A delivery robot's round base plate, 456 mm across and 6 mm thick, has an edge that is broken by two 172 mm gaps for the drive wheels and four 70 mm gaps for casters; this part closes that edge, is what two people grip to lift the 47 kg robot, and backs a self-adhesive contact edge. Measured from the plate's underside and centre, the contact edge is 20 mm high with its middle at 13 mm, reaches 75 degrees to each side of the leading point, and has a 9.4 mm cable tail that passes inward 7 degrees to the right of that point. The casters sweep out to a radius of 225.5 mm, a cover leaves a radius of 230.9 mm from 25 mm up, the floors are wiped wet, and 2,000 are needed a year.

Between the casters' sweep and the cover there are only 5.4 mm, so the part has to be a thin upright band. A 2 x 30 mm strip of mild steel with round edges is rolled to a hoop and butt-welded. Its inside radius of 228 mm fits round the plate and clears the casters by 2.5 mm; its outside radius of 230 mm leaves 0.9 mm to the cover.

The hoop stands flush with the plate's underside and is welded to it. Its 30 mm height gives the contact edge a full backing, with 3 mm below and 7 mm above. A 10 mm hole takes the cable tail.

The worst lift is a hand in the middle of a wheel gap: 230 N x 172 / 4 = 9.9 Nm. On a section modulus of 2 x 30² / 6 = 300 mm³, or 288 with the edges rounded, that is 34 MPa in bending, far below the steel's 235. The band also bows 17 mm out beyond the gap's ends, so the hand twists it: 115 N x 17 mm = 2.0 Nm at each end, on 28 x 2² / 3 = 37 mm³ between the rounded edges, is 52 MPa in shear, against some 135 at yield. Powder coating after welding keeps the wet floor off the steel.

In a gap the fingers carry the robot on a lip only 2 mm wide, which can cut them if its edges are square. Both long edges are therefore rounded to a radius of 1 mm, a full round on this strip. It is bought with its edges rolled so, and the butt weld is dressed to match.

The part in CadQuery (millimetres):

```python
"""Chassis rim."""

import math
import cadquery as cq

CLEARANCE, PLATE_R, RIM_T, RIM_H = 25, 228, 2, 30
BUMPER_Z = 38
BUMPER_TAIL = (10, 173)


def sin(degrees):
    return math.sin(math.radians(degrees))


def cos(degrees):
    return math.cos(math.radians(degrees))


def polar(radius, bearing):
    return radius * sin(bearing), -radius * cos(bearing)


def facing(bearing, radius, z):
    """A sketch plane that looks outward from the axis."""
    return cq.Plane(
        origin=(*polar(radius, bearing), z),
        xDir=(cos(bearing), sin(bearing), 0),
        normal=(*polar(1, bearing), 0),
    )


rim = (
    cq.Workplane("YZ")
    .pushPoints([(PLATE_R + RIM_T / 2, RIM_H / 2)])
    .slot2D(RIM_H, RIM_T, 90)  # fully round edges, for the fingers that lift the robot
    .revolve(360, (0, 0, 0), (0, 1, 0))
)
tail_hole = (
    cq.Workplane(facing(BUMPER_TAIL[1], PLATE_R, BUMPER_Z - CLEARANCE))
    .circle(BUMPER_TAIL[0] / 2)
    .extrude(2 * RIM_T, both=True)
)

result = rim.cut(tail_hole)
```
